An outdoor camera hangs on its wall mount by this part, which also holds a contact disc of 28.8 × 1.0 mm level with its outer end and seals against the housing; 200,000 are needed a year, for −20 to 45 °C. From the housing's floor, which is flat to radius 20.1 mm, 2.2 mm thick and lies in a recess 43.2 mm wide and 3.1 mm deep, the mount leaves 8 mm of height in a 38 mm mouth; the floor has an 18 mm lead opening and 2.5 mm holes for 2.2 × 7 mm thread-forming screws at radius 14.3 mm (45, 135, 230, 310°). The mount's two opposite claws, 34° and 44° wide, the narrow one sprung and the wide one slit by 4.5° at its middle, reach in to radius 17.9 mm and lie 2.7 to 4.2 mm above the floor; they enter one way only, the wide one at 0° and the narrow one at 180°, turn 45° towards smaller angles (clockwise seen from the mount), must stay put, and load one side with up to 100 N.

With 100 N on one claw the part needs a stiff, strong plastic, so it is moulded in PBT with 30% glass.

A 37.6 mm flange overhangs a 35.6 mm neck. Its underside is at 4.2 mm, and its root is 1.9 mm thick: about 15 MPa in bending. Notches of 35° and 45° admit the claws. A 3.5° key splits the wide notch, so the narrow claw cannot enter there. Ramps lead the claws under the flange and stops end the turn. A bump stands 0.25 mm into the narrow claw's path and holds it, since that claw is sprung.

The disc lies in a 29 mm seat, 0.1 mm below the end face. A groove 1.15 mm deep squeezes a 1.5 mm O-ring by 23%, outside the screws, so their holes stay dry. The inside is cored out, leaving a 1.8 mm neck wall and four screw posts. Two half slides form the groove under the flange.

The model, in CadQuery:

```python
"""Bayonet boss."""

from math import cos, radians, sin
import cadquery as cq

DRAFT = 1
PLAY = 0.1
PILOT_D = 1.9
POST_D = 4.8
SHORT_SCREW = 7
TIP_ROOM = 0.7
RECESS_R = 21.6
TWIST = 45  # the lock's turn
LEDGE_T, LEAD_HOLE_R = 2.2, 9  # floor of the recess
BOSS_H, TOP_R, NECK_R = 7.6, 16.5, 17.8
LUG_R, LUG_Z, LUG_CORNER, CONE_Z = 18.8, 4.2, 0.4, 5
STEP_R, STEP_H, STEP_CHAMFER = 20.6, 2.5, 0.5
LABEL_H = 1.3  # top of the rim, where a label lies round the step
WIDE_NOTCH, NARROW_NOTCH, KEY = 45, 35, 3.5  # degrees; the head enters its mount one way only
RAMP_ARC, RAMP_SLOPE, STOP_ARC, KEY_LIFT = 8, 8, 35, 0.4
DETENT_R, DETENT_H, DETENT_BEHIND, DECK_T = 0.8, 0.35, 2, 1.5
BOSS_SCREWS = [
    cq.Location((0, 0, 0), (0, 0, 1), a) * cq.Location((14.3, 0, 0)) for a in (45, 135, 230, 310)
]  # close to the seal; uneven, so the part goes on the housing one way only
SEAL_R = 17.5
GROOVE_W = 2
GROOVE_H = 1.15
DISC_R = 14.4
DISC_SUNK = 0.1
BOARD_T = 1
DISC_SEAT = BOSS_H - DISC_SUNK - BOARD_T


def polar(r, angle, z=0):
    return cq.Vector(r * cos(radians(angle)), r * sin(radians(angle)), z)


def circles(body, z):
    """The full circles at a height, smallest first."""
    level = body.edges().filter(lambda e: e.IsClosed() and abs(e.Center().z - z) < 0.001)
    return level.sort(lambda e: e.Length()).vals()


def sector(profile, start, arc):
    """A profile of (radius, height) points, turned about Z from a start angle."""
    return (
        cq.Workplane("XZ")
        .polyline(profile)
        .close()
        .revolve(arc, (0, 0, 0), (0, 1, 0))
        .rotate((0, 0, 0), (0, 0, 1), start)
    )


def notch(start, arc):
    """The room outside the neck, from the lugs' underside up."""
    neck = cq.Workplane(cq.Plane((0, 0, LUG_Z), (0, 1, 0), (0, 0, 1))).circle(NECK_R).extrude(BOSS_H)
    return (
        cq.Workplane("XY", origin=(0, 0, LUG_Z))
        .polyline([(0, 0), polar(25, start), polar(25, start + arc)])
        .close()
        .extrude(BOSS_H)
        .cut(neck)
    )


entries = (180 - NARROW_NOTCH / 2, -WIDE_NOTCH / 2)  # where the mount's claws run under the lugs
bore, rim, seat = NECK_R - 1.8, RECESS_R - PLAY, DISC_R + PLAY
stop = [(TOP_R, LABEL_H), (LUG_R, LABEL_H), (LUG_R, LUG_Z), (TOP_R, LUG_Z)]
# divides the wide notch; it ends above the ramps' mouths, so the claw passes under it
key = [(TOP_R, LUG_Z + KEY_LIFT), (LUG_R, LUG_Z + KEY_LIFT), (LUG_R, CONE_Z), (TOP_R, BOSS_H - 0.2)]

# leaves the screw posts in the wall
posts = cq.Workplane("XY").pushPoints(BOSS_SCREWS).circle(POST_D / 2).extrude(DISC_SEAT, taper=-DRAFT)
hollow = (
    cq.Workplane("XY")
    .circle(bore)
    .extrude(DISC_SEAT - DECK_T, taper=DRAFT)
    .cut(posts)
    .faces(">Z")
    .edges()
    .fillet(0.5)
)

boss = (
    cq.Workplane("YZ")
    .polyline([
        (LEAD_HOLE_R, 0), (SEAL_R, 0), (SEAL_R, GROOVE_H), (SEAL_R + GROOVE_W, GROOVE_H), (SEAL_R + GROOVE_W, 0),
        (rim, 0), (rim, LABEL_H), (STEP_R, LABEL_H), (STEP_R, STEP_H - STEP_CHAMFER), (STEP_R - STEP_CHAMFER, STEP_H),
        (NECK_R, STEP_H), (NECK_R, LUG_Z), (LUG_R, LUG_Z), (LUG_R, CONE_Z), (TOP_R, BOSS_H), (seat, BOSS_H),
        (seat, DISC_SEAT), (LEAD_HOLE_R, DISC_SEAT),
    ])
    .close()
    .revolve(360, (0, 0, 0), (0, 1, 0))
)
boss = boss.newObject([circles(boss, CONE_Z)[-1], circles(boss, BOSS_H)[-1]]).fillet(0.5)
boss = boss.newObject(
    circles(boss, GROOVE_H) + circles(boss, LABEL_H)[:1] + circles(boss, STEP_H)[:1]
).fillet(0.25)

for start, arc in zip(entries, (NARROW_NOTCH, WIDE_NOTCH)):
    boss = boss.cut(notch(start, arc))
    corners = [polar(LUG_R, angle, LUG_Z) for angle in (start, start + arc)]
    boss = (
        boss.edges("|Z")
        .filter(lambda e: min((e.Center() - corner).Length for corner in corners) < 0.5)
        .fillet(LUG_CORNER)
    )

# lead-in ramp, and the stop that ends the twist
above = (
    cq.Workplane("XY")
    .box(60, 60, 20, centered=(True, True, False))
    .rotate((0, 0, 0), (1, 0, 0), RAMP_SLOPE)
    .translate((0, 0, LUG_Z))
)
for entry in entries:
    ramp = notch(entry - RAMP_ARC - 1, RAMP_ARC + 1).cut(above.rotate((0, 0, 0), (0, 0, 1), entry - RAMP_ARC))
    boss = boss.cut(ramp)
    boss = boss.union(sector(stop, entry - TWIST - STOP_ARC, STOP_ARC))
boss = boss.union(sector(key, -KEY / 2, KEY))

# the mount's narrow claw is sprung, and snaps behind it at the stop
detent = (
    cq.Workplane("XY", origin=(0, 0, LABEL_H))
    .pushPoints([polar(NECK_R + DETENT_H - DETENT_R, entries[0] + NARROW_NOTCH - TWIST + DETENT_BEHIND)])
    .circle(DETENT_R)
    .extrude(CONE_Z - LABEL_H)
)
# bridge between the ends of the label, with sloping ends
bridge = (
    cq.Workplane("XZ", origin=(0, STEP_R, LABEL_H + 0.5))
    .placeSketch(cq.Sketch().trapezoid(5.5, 1, 45))
    .extrude(0.7, both=True)
)
pilots = (
    cq.Workplane("XY")
    .pushPoints(BOSS_SCREWS)
    .circle(PILOT_D / 2)
    .extrude(SHORT_SCREW - LEDGE_T + TIP_ROOM)
)
boss = boss.union(detent).union(bridge).cut(hollow).cut(pilots)

result = boss
```
